Two of these wheels carry and drive a toy dog on hard floors, so 200,000 are needed a year. Measured outward from the dog's middle plane, the 2.5 mm steel axle leaves the gearbox wall at 12.5 mm, becomes a 1.9 mm square at 26 and ends at 31; its axis is 13 mm above the floor, it turns at 140 rpm, and the two wheels share at most 0.06 N m. The chassis lies between gearbox and wheel, out to 26.1 mm, and has a slot 6.4 mm wide round the axle, the body leaves a slot 27.6 mm in diameter out to 33.1 mm, and from 33.3 mm outward a body rib lies 2.45 mm above the axis, there to take the load before the axle yields when a child leans on the dog with 90 N.

An axis 13 mm up means a 26 mm wheel. I mould it in ABS as a cup: a 1.8 mm web outside and a rim about 1.7 mm thick, with 26 small ribs round the tread for grip. The tread is 5.5 mm wide and starts at 26.8 mm, clear of the chassis.

A square socket, 1.87 mm on the 1.9 mm shaft, carries the torque without a key or screw. It is blind, so the wheel stops on the axle's end when pressed home. Its mouth is flared to 2.17 mm square, with the corners trimmed to 2.7 mm across, because it lies behind a bore of 2.7 mm. Whole corners would be 3.07 mm across, and the core would tear the sleeve by 0.18 mm at each; the 2.5 mm axle still finds its way in.

The hub is a long sleeve through the chassis slot, 5.2 mm across at its tip. It ends 0.3 mm from the gearbox, and with one wheel on each side this limits how far the axle can slide.

Outside, a stub reaches under the body's rib. It is 4 mm across at its tip and, by its draft, 4.06 mm where the rib begins, which leaves 2.45 - 2.03 = 0.42 mm of room. When the dog is leant on, the stub meets the rib and the axle bends no further.

The model, in CadQuery:

```python
"""Wheel. Its origin lies on the dog's middle plane. Pressed home, it stops on the axle's end, with its hub clear of the gearbox."""

import math
import cadquery as cq

THIN = 1.5
DRAFT = 0.6
CELL_PITCH = 15.8
RIM = 1.2
RUN = 0.2
PRESS = 0.03
LEAD_IN = 0.3
AXLE_D = 2.5
AXLE_SQUARE = 1.9
WHEEL_D, WHEEL_W, WHEEL_RIBS, RIB_H, AXLE_L, WHEEL_GRIP = 26, 5.5, 26, 0.8, 62, 5
WHEEL_HUB = 5.2
STUB_AXLE = 4
CRANK_OUT = 12.8
LEAN = math.tan(math.radians(DRAFT))
TRAY_HALF = 1.5 * CELL_PITCH - 0.3 + THIN + RIM
WHEEL_OUT = TRAY_HALF + 0.7
STUB_AXLE_END = WHEEL_OUT + WHEEL_W + 3.9


def cone(r1, r2, start, end):
    return cq.Workplane(obj=cq.Solid.makeCone(r1, r2, abs(end - start), cq.Vector(0, 0, start), cq.Vector(0, 0, math.copysign(1, end - start))))


def post(d, root, tip):
    """A round boss, or the steel of a round well: d across at its tip, and wider toward its root by the draft."""
    return cone(d / 2 + abs(root - tip) * LEAN, d / 2, root, tip)


def lead_in(d, mouth, end, size=LEAD_IN):
    """The chamfer at the mouth of a hole that runs toward end."""
    way = math.copysign(1, end - mouth)
    return cone(d / 2 + size + 0.1, d / 2 - 0.2, mouth - way * 0.1, mouth + way * (size + 0.2))


def square_socket(side, mouth, end, press=PRESS):
    """A press fit for a shaft's square end."""
    width = side - press
    plane = cq.Workplane("XY", origin=(0, 0, mouth))
    flare = plane.rect(width + 0.3, width + 0.3).extrude(0.4, taper=25)
    return plane.rect(width, width).extrude(end - mouth).union(flare)


outer, grip = WHEEL_OUT + WHEEL_W, AXLE_L / 2 - WHEEL_GRIP + 0.3
tread = (
    cq.Sketch()
    .circle(WHEEL_D / 2 - RIB_H)
    .parray(WHEEL_D / 2 - RIB_H, 0, 360, WHEEL_RIBS)
    .ellipse(RIB_H, 0.95)
    .reset()
    .clean()
)
way_out = cq.Workplane("XY").circle((AXLE_D + RUN) / 2).extrude(AXLE_L)  # the socket's core leaves through the bore, so the flare's corners are trimmed to it
wheel = (
    cq.Workplane("XY", origin=(0, 0, WHEEL_OUT))
    .placeSketch(tread)
    .extrude(WHEEL_W)
    .cut(post(WHEEL_D - 5, WHEEL_OUT, outer - 1.8))
    .union(post(WHEEL_HUB, outer - 1.8, CRANK_OUT))
    .union(post(STUB_AXLE, outer, STUB_AXLE_END))
    .cut(post(AXLE_D + RUN, CRANK_OUT, grip))
    .cut(square_socket(AXLE_SQUARE, grip, AXLE_L / 2).intersect(way_out))
    .cut(lead_in(AXLE_D + RUN + 0.2, CRANK_OUT, grip))
)

result = wheel
```
